An actuator that pushes and pulls with 2.5 kN hangs by its rear end from a universal joint. Two identical forks face each other across a steel cross, one turned by 90°. Design the fork.

Datum is the joint's centre. The cross is a 38 mm cube. Its pins stick out on both sides and run in flanged bushes, 20 mm outside, that are bonded into the fork. The flanges are 26 mm across and 1.9 mm thick and need 0.1 mm of play against the cross.

Each fork bolts to a flat face with four M10 threads on a 72 mm square, centred on the axis. One face is 95 mm square, the other larger. The joint must swing at least 15° each way about both pins. The load reverses up to a million times between overhauls, indoors. Yearly need: 40.

The bushes set the gap between the lugs: 19 + 0.1 + 1.9 = 21 mm from the centre to each inner face. Each lug is 12 mm thick with a 20 mm end radius. Across the eye that leaves 2 × 10 × 12 = 240 mm², so 1.25 kN per lug makes 5 MPa.

Swing sets the reach. The far corner of the other fork's lug lies 20 mm back and 33 mm out; turned by 17.5° it comes 20 cos 17.5° + 33 sin 17.5° = 29 mm toward the base. With a base 10 mm thick, the mounting face therefore sits 39 mm from the centre.

The base is 95 mm square like the smaller of the two faces. The lugs are 40 mm wide and pass between the M10 heads with 8 mm to spare.

The fork is milled from a 7075-T6 block. Both eyes are bored in one pass, so the bushes line up, and tumbling breaks the edges.

The part in CadQuery (millimetres):

```python
"""Cardan fork."""

import cadquery as cq

CLEAR = {3: 3.4, 4: 4.5, 5: 5.5, 6: 6.6, 8: 9, 10: 11, 12: 13}

TIE_SQUARE, CAP, CAP_R = 72, 95, 6  # ISO 15552 size 80: four M10 on a 72 mm square
FORK_REACH, FORK_BASE, LUG_R, LUG_IN, LUG_OUT = 39, 10, 20, 21, 33
BUSH_D = 20

fork = (
    cq.Workplane("YZ", origin=(-FORK_REACH, 0, 0))
    .rect(CAP, CAP)
    .extrude(FORK_BASE)
    .edges("|X")
    .fillet(CAP_R)
    .faces(">X")
    .workplane(origin=(0, 0, 0))
    .rect(TIE_SQUARE, TIE_SQUARE, forConstruction=True)
    .vertices()
    .hole(CLEAR[10])
)

for y in (-LUG_IN, LUG_OUT):
    lug = (
        cq.Workplane("XZ", origin=(0, y, 0))
        .moveTo(-FORK_REACH, -LUG_R)
        .lineTo(0, -LUG_R)
        .threePointArc((LUG_R, 0), (0, LUG_R))
        .lineTo(-FORK_REACH, LUG_R)
        .close()
        .extrude(LUG_OUT - LUG_IN)
    )
    fork = fork.union(lug)

eye = cq.Workplane("XZ").circle(BUSH_D / 2).extrude(LUG_OUT, both=True)

result = fork.cut(eye)
```
